Two of these guide the upper half of a basket's pull handle and themselves slide in the rear wall, on pairs of 5 mm thick rails whose edges face each other 15.4 mm apart; sleeves of nested baskets lie 12.5 mm apart, front to back. Inside run an 8 mm leg and its 12.7 × 9.7 mm plug, and each end takes a 12.8 × 9.85 mm insert with side pegs 4.4 mm across, which need holes 5.8 mm from the end; the plug's side catches, 4.9 mm across, need holes 46 and 326 mm above the foot. When stowed, the leg starts to bend 356 mm above the foot, and a 2 mm flange must fit below that bend; towing bends each sleeve front to back with 6.5 N·m, and 200,000 are needed a year.

A constant section with grooves and a close bore suits an aluminium extrusion, 6063-T6, sawn, drilled and black anodised for wear.

The nest allows less than 12.5 mm of depth, so the sleeve is flat: 21 × 12 mm. A groove 5.3 mm wide and 3 mm deep in each edge runs on the rails, and leaves a 15 mm waist between them. The bore is 13 × 10 mm, which gives the plug 0.3 mm of play and leaves walls of 1 mm at front, back and waist. The section modulus is about 300 mm³, so 6.5 N·m gives some 22 MPa.

Four 5 mm holes go straight through from edge to edge. They lie on the neutral axis for towing, where they cost little strength. The length is 353 mm, which keeps the flange just below the stowed leg's bend.

The model, in OpenSCAD:

```openscad
// Sleeve.

$fn = 96;

TUBE_W = 21;
TUBE_D = 12;
TUBE_R = 2;
TUBE_L = 353;
UPPER_STROKE = 280;
// the sleeve's section
BORE_W = 13;
BORE_D = 10;
WAIST = 15;
GROOVE_W = 5.3;
PROFILE_R = 0.4;
PEG_AT = 5.8;
SLIDER_L = 18;
HOLE_D = 5;
FINGER_AT = 28;
SLEEVE_HOLES = [PEG_AT, SLIDER_L + FINGER_AT, SLIDER_L + FINGER_AT + UPPER_STROKE, TUBE_L - PEG_AT];

module sleeve_profile() {
    // round the inner corners, then the outer ones
    offset(r = PROFILE_R) offset(delta = -PROFILE_R)
        offset(r = -PROFILE_R) offset(delta = PROFILE_R)
            difference() {
                offset(r = TUBE_R)
                    square([TUBE_W - 2 * TUBE_R, TUBE_D - 2 * TUBE_R], center = true);
                // grooves
                for (x = [-TUBE_W / 2, TUBE_W / 2])
                    translate([x, 0])
                        square([TUBE_W - WAIST, GROOVE_W], center = true);
                // bore
                square([BORE_W, BORE_D], center = true);
            }
}

// A flat tube with a groove in each edge, which runs on a rail.
module sleeve_body() {
    linear_extrude(height = TUBE_L)
        sleeve_profile();
}

// for pegs and detents
module holes() {
    for (z = SLEEVE_HOLES)
        translate([0, 0, z])
            rotate([0, 90, 0])
                cylinder(d = HOLE_D, h = TUBE_W, center = true);
}

difference() {
    sleeve_body();
    holes();
}
```
